Two M5 screws, 113 mm apart, hold the front plates of a switchgear breaker on a steel box with 2 mm walls, and this part gives each screw its thread just inside the box's front edge. The screw's axis lies 6 from the flat inner wall and its end reaches 5.5 behind the edge; at the upper screw, a viewing window begins 9 from the axis on the side away from the wall, and an indicator flag swings past 7 behind the edge. The plates also stop the handle, so the two screws must hold 220 N at a 58 mm radius between them; the breaker stands indoors, and 800 of these are needed a year.

A 2 mm wall has no room for an M5 thread in its edge, so the thread gets its own piece of 5 mm S235, laser cut, tapped and welded in. Five millimetres gives one diameter of thread and still leaves 2 to the flag.

The outline is a triangle. Its 28 mm base lies along the wall and gives the weld its length. The tip is rounded at 4.8 about the screw, which leaves 2.3 of steel round the thread and ends 4.2 short of the window, so the tab does not show there.

The stop's torque puts 220 x 58 / 113 = 113 N sideways on each screw. Over 28 x 2 mm of weld that is 2 MPa. The shape is the same at top and bottom, turned over, so one part serves both. It is plated together with the box.

The model, in FreeCAD:

```python
"""Box tab."""

import FreeCAD as App
import Part
from FreeCAD import Vector

BOX_Z = (188, 317)
BOX_T = 2
BOX_TAB_T = 5
FACE_SCREW_Z = (196, 309)

wall = BOX_Z[1] - BOX_T - FACE_SCREW_Z[1]
corners = [Vector(0, -14, wall), Vector(0, 0, -6.4), Vector(0, 14, wall)]
profile = Part.Face(Part.makePolygon(corners + corners[:1]))
tab = profile.extrude(Vector(BOX_TAB_T, 0, 0))

# Round the lower corner
tab = tab.makeFillet(4.8, [e for e in tab.Edges if e.CenterOfMass.z < -6])

hole = Part.makeCylinder(5 / 2, BOX_TAB_T + 2, Vector(-1, 0, 0), Vector(1, 0, 0))
result = tab.cut(hole)
Part.show(result)
```
